A lid is needed over the back of a 60 mm encoder board, to keep seven loose wires away from the parts that turn. With z = 0 on the board's back, a hub 14 mm across and its screw turn at up to 5000 rpm in the middle and reach z = 9.2 mm; a fixed screw head, 2.4 mm high, stands 26 mm out at 30°, and an 18.1 × 4 mm plug connector 22 mm above the centre must stay open. Two M3 screws, 26 mm out at 150° and 280°, are free to hold the lid inside a rim of 60.8 mm bore; the wires make one turn at a radius of 23 mm, up to z = 18, under a cover at z = 18.9, at about 105 °C, in 10,000 motors a year.

The lid must insulate and stay stiff when hot, so it is moulded in glass-filled PPS, in a plain two-part mould.

A plate 1.5 mm thick stands 3 mm above the board, over its parts and the 2.4 mm screw head. It rests on three points: a post at each of its two screws, and a small pin at 55°. In the middle a dome, 18 mm across and 11 mm high inside, clears the hub by about 2 mm at the side and the screw by 1.8 mm.

The plate is 60.6 mm across, so it closes the rim with about 0.1 mm a side. Its opening leaves 0.4 mm round the connector and widens outward.

Two curved fences at a radius of 28.5 mm keep the wires in their turn. They end at z = 18, level with the highest wire and 0.9 mm short of the cover. All upright faces are drafted.

The model, in build123d:

```python
"""Encoder cap. It shuts in disc, hub and screw; the harness lies on it inside two fences. z = 0 is the board's back."""

import math
from build123d import *

CLEAR = {2.5: 2.9, 3: 3.4, 4: 4.5, 5: 5.5}
ENCODER_PCD = 52
ENCODER_ANGLES = (30, 150, 280)
BASE_POST = 6.6
BOARD_D = 60
CAP_T, CAP_RISE, CAP_REST, DOME = 1.5, 3, (27.5, 55), (18, 11)  # the cap stands over the board's parts on two posts and a rest
FENCE_R, FENCE_H, FENCES = 28.5, 13.5, ((-62, 82), (165, 97))  # keep the harness in; start and sweep of each
HEADER_Y = 22
HEADER = (18.1, 4, 5.6)
ON_FLOOR = (Align.CENTER, Align.CENTER, Align.MIN)


def slope(height, degrees):
    return height * math.tan(math.radians(degrees))


def polar(radius, degrees):
    return radius * math.cos(math.radians(degrees)), radius * math.sin(math.radians(degrees))


ENCODER_SCREWS = [polar(ENCODER_PCD / 2, angle) for angle in ENCODER_ANGLES]


def rounded_outline(corners, plane=Plane.XY):
    """A face through (x, y) corners; a third number is a corner's radius."""
    with BuildSketch(plane) as outline:
        Polygon(*[c[:2] for c in corners], align=None)
        for radius in sorted({c[2] for c in corners if len(c) > 2}):
            spots = [Vector(c[:2]) for c in corners if c[2:] == (radius,)]
            fillet([v for v in outline.vertices() if any((Vector(v) - s).length < 1e-4 for s in spots)], radius)
    return outline.sketch


def half_section(points):
    """A profile of (radius, z), to be revolved about Z."""
    return rounded_outline(points, Plane.XZ)


RIM_R, CAP_TOP = BOARD_D / 2 + 0.2, CAP_RISE + CAP_T

dome, height = DOME[0] / 2, DOME[1]
lean = slope(height - CAP_RISE, 2)
with BuildPart() as cap:
    revolve(half_section([(0, height), (dome - lean, height, 1), (dome, CAP_RISE), (RIM_R + 0.1, CAP_RISE), (RIM_R + 0.05, CAP_TOP),
                          (dome + CAP_T, CAP_TOP, 0.8), (dome + CAP_T - lean, height + CAP_T, 1 + CAP_T), (0, height + CAP_T)]), Axis.Z)
    with BuildSketch(Plane.XY.offset(CAP_RISE)):
        with Locations(*ENCODER_SCREWS[1:]):
            Circle(BASE_POST / 2)
        with Locations(polar(*CAP_REST)):
            Circle(CAP_T * 2 / 3)
    extrude(amount=-CAP_RISE, taper=1)
    for start, sweep in FENCES:
        with BuildSketch(Plane.XY.offset(CAP_TOP)):
            SlotArc(Edge.make_circle(FENCE_R, start_angle=start, end_angle=start + sweep), CAP_T)
        extrude(amount=FENCE_H, taper=1)
    with Locations(*ENCODER_SCREWS[1:]):
        Cone(CLEAR[3] / 2 - 0.1, CLEAR[3] / 2, CAP_TOP, align=ON_FLOOR, mode=Mode.SUBTRACT)
    with BuildSketch(Plane.XY.offset(CAP_RISE)), Locations((0, HEADER_Y)):
        RectangleRounded(HEADER[0] + 0.8, HEADER[1] + 0.8, 0.5)
    extrude(amount=CAP_T, taper=-2, mode=Mode.SUBTRACT)

result = cap.part
```
